This beam carries one guide rail and the belt drive of a pipetting robot's front-to-back axis.

x runs along it from the middle, y from the belt's axis toward the rail. The belt side is flat; the rail's centre lies 15 mm behind it.
- Rail: 15 mm wide, 493 long, centred at x -4.5, seat at y 60, nine M4 at 60 mm. It needs a straight side stop.
- Yokes on the y 60 face: 4 mm dowels at x 298, 274, -276, -298, each with an M5 7 mm to either side, across the beam.
- End plates at x ±305: M4 at y 0 and -56.
- Belt side: bracket screws M4 at x 274 ±14, y ±56; idler M4 at x -238 and -254, y 0; stops M4 at x -241, -225, 211, 227, y 56.
- Home switch: M3 at x -259, 8 mm either side of the rail's line.

Load: 440 N off the rail, anywhere; sag below 0.05 mm. 80 a year; the machine's other beams can share the section, 260 m in all.

260 m a year of one section pays for an extrusion die, and a hollow 6063 bar is lighter than a solid milled one. It is sawn to 610 mm; only seats and holes are machined.

The section is 30 x 120 mm with 2 mm side walls and three 8 mm chords. The chords sit where the threads are: at y ±56 and 0. The idler's screws get 12 mm of thread there, where the side wall alone would give 2. The outer chord takes rail, yoke and dowel holes.

Stiffness follows: I = 1.88 million mm⁴, so 440 N midway between yokes 574 mm apart bends it 0.013 mm.

The extrusion has 2 mm of extra stock on the rail side. Milling the seat leaves a shoulder that the rail is pushed against, cut in the same set-up. Beyond the rail's ends the stock is removed, so the yokes land on the seat's plane. The bracket's screws pass right through from the back.

The model, in FreeCAD:

```python
"""Y drive beam."""

import math
import FreeCAD as App
import Part
from FreeCAD import Vector

PITCH = {3: 0.5, 4: 0.7, 5: 0.8, 6: 1, 8: 1.25, 12: 1.75, 16: 2}  # ISO metric coarse threads
CLEAR = {3: 3.4, 4: 4.5, 5: 5.5, 6: 6.6, 8: 9, 12: 13, 16: 17}  # ISO 273 clearance holes
RAIL_PITCH = 60
UP = Vector(0, 0, 1)
BACK = Vector(0, 1, 0)
LEFT = Vector(-1, 0, 0)
RIGHT = Vector(1, 0, 0)
SIDES = (-1, 1)


def grid(xs, ys):
    return [(x, y) for y in ys for x in xs]


def pair(half, middle=0):
    return middle - half, middle + half


ROW_Y = [106 * j - 150 for j in range(4)]
DOWEL_D = 4
BEAM_W, BEAM_H, BEAM_WALL, BEAM_CHORD = 30, 120, 2, 8  # one extrusion for X and Y
CHORD = (BEAM_H - BEAM_CHORD) / 2
SHOULDER_H, RAIL_W = 2, 15  # each rail is pushed against a shoulder that is milled with its seat
STOP_SCREWS = (19, 35)
CUSHION_L = 15
HOME_SCREWS = 8
HOME_EARLY = 4
Y_ENDS = (ROW_Y[0] - 5, ROW_Y[-1] + 5)
X_BEAM_Y = (-265, 309)
YOKE_W = 36
YOKE_ROWS, YOKE_SCREWS = ((-11, 13), (-11, 11)), 7  # front and rear: each corner has two rows of two screws and a dowel
Y_BEAM_ENDS = (X_BEAM_Y[0] - YOKE_W / 2, X_BEAM_Y[1] + YOKE_W / 2)
Y_BEAM_L, Y_BEAM_MID = Y_BEAM_ENDS[1] - Y_BEAM_ENDS[0], sum(Y_BEAM_ENDS) / 2
Y_BLOCKS, Y_DRIVE, Y_ARM = (-35, 70), (274, -278), 20
BRACKET_SCREWS = 14
SLIDE_SCREWS = (-40, -24)
ARM_SIZE = (40, 28)
CARRIAGE_Y = (-58, 112)
DOWEL_GRIP = 0.02
PIN_PRESS = DOWEL_D - DOWEL_GRIP


def rail_layout(ends, blocks):
    """Middle and length of a rail whose blocks, at these offsets, run between these ends."""
    return (sum(ends) + sum(blocks)) / 2, ends[1] - ends[0] + blocks[1] - blocks[0] + 60


def rail_holes(length):
    count = int((length - 12) // RAIL_PITCH) + 1
    return [(k - (count - 1) / 2) * RAIL_PITCH for k in range(count)]


def arm_stops(ends, arm):
    """Where the two stop blocks' faces stand, for a belt arm at this offset that runs between these ends."""
    return [end + arm + side * (ARM_SIZE[0] / 2 + CUSHION_L) for side, end in zip(SIDES, ends)]


def stop_screws(faces):
    return [face + side * x for side, face in zip(SIDES, faces) for x in STOP_SCREWS]


Y_RAIL_MID, Y_RAIL_L = rail_layout(Y_ENDS, Y_BLOCKS)
Y_STOPS = [Y_BEAM_MID - y for y in arm_stops(Y_ENDS, Y_ARM)[::-1]]
Y_HOME = Y_BEAM_MID - Y_ENDS[1] - CARRIAGE_Y[1] + HOME_EARLY
BRIDGE_PIN_Y = [y + row for y, rows in zip(X_BEAM_Y, YOKE_ROWS) for row in rows]


def on_z(z, points, way=UP):
    return [(Vector(x, y, z), way) for x, y in points]


def on_y(y, points, way):
    return [(Vector(x, y, z), way) for x, z in points]


def on_x(x, points, way=RIGHT):
    return [(Vector(x, y, z), way) for y, z in points]


def drilled(shape, spots, d, depth):
    return shape.cut([Part.makeCylinder(d / 2, depth, point, way * -1) for point, way in spots])


def blind_tapped(shape, spots, m, depth):
    """Thread to depth, and the core hole three pitches further."""
    shape = drilled(shape, spots, m - PITCH[m], depth + 3 * PITCH[m])
    return drilled(shape, spots, m, depth)


def slab(xs, ys, zs):
    return Part.makeBox(
        abs(xs[1] - xs[0]), abs(ys[1] - ys[0]), abs(zs[1] - zs[0]), Vector(min(xs), min(ys), min(zs))
    )


def oblong(xs, ys, zs, r):
    """A slab whose edges along x are rounded."""
    block = slab(xs, ys, zs)
    return block.makeFillet(r, [e for e in block.Edges if e.BoundBox.XLength > 1])


def on_rail_face(xs, aside=0):
    return on_y(BEAM_H / 2, grid(xs, (aside - BEAM_W / 2,)), BACK)


def idler_screws(drive):
    motor, idler = drive
    return [(idler + math.copysign(x, motor - idler), 0) for x in SLIDE_SCREWS]


def beam(length, rail_mid, rail_length, drive, stops, home):
    """Along x; the rail lies on its +y face, the belt drive and the stops on z = 0."""
    stock = (BEAM_H / 2, BEAM_H / 2 + SHOULDER_H)
    bar = oblong(pair(length / 2), (-BEAM_H / 2, BEAM_H / 2 + SHOULDER_H), (-BEAM_W, 0), 1)
    for cell in ((BEAM_CHORD / 2, BEAM_H / 2 - BEAM_CHORD), (BEAM_CHORD - BEAM_H / 2, -BEAM_CHORD / 2)):
        bar = bar.cut(oblong(pair(length / 2), cell, (BEAM_WALL - BEAM_W, -BEAM_WALL), 3))
    bar = bar.cut(slab(pair(length / 2), stock, (-(BEAM_W + RAIL_W) / 2, 0)))  # the rail's seat
    for side, end in zip(SIDES, pair(rail_length / 2, rail_mid)):
        bar = bar.cut(slab((end, side * length), stock, (-BEAM_W, 0)))
    bar = bar.removeSplitter()
    bar = drilled(bar, on_rail_face([rail_mid + x for x in rail_holes(rail_length)]), 4, BEAM_CHORD)
    for aside in pair(HOME_SCREWS):
        bar = drilled(bar, on_rail_face([home], aside), 3, BEAM_CHORD)
    bar = drilled(bar, on_z(0, grid(pair(BRACKET_SCREWS, drive[0]), pair(CHORD))), CLEAR[4], BEAM_W)
    bar = blind_tapped(bar, on_z(0, idler_screws(drive)), 4, 12)
    return blind_tapped(bar, on_z(0, grid(stop_screws(stops), (CHORD,))), 4, 9.5)


ends = grid((-CHORD, 0), (-BEAM_W / 2,))
bar = beam(Y_BEAM_L, Y_BEAM_MID - Y_RAIL_MID, Y_RAIL_L, Y_DRIVE, Y_STOPS, Y_HOME)
bar = drilled(bar, on_rail_face([Y_BEAM_MID - y for y in BRIDGE_PIN_Y]), PIN_PRESS, BEAM_CHORD)
for aside in pair(YOKE_SCREWS):
    bar = drilled(bar, on_rail_face([Y_BEAM_MID - y for y in BRIDGE_PIN_Y], aside), 5, BEAM_CHORD)
bar = blind_tapped(bar, on_x(Y_BEAM_L / 2, ends) + on_x(-Y_BEAM_L / 2, ends, LEFT), 4, 8)

result = bar
Part.show(result)
```
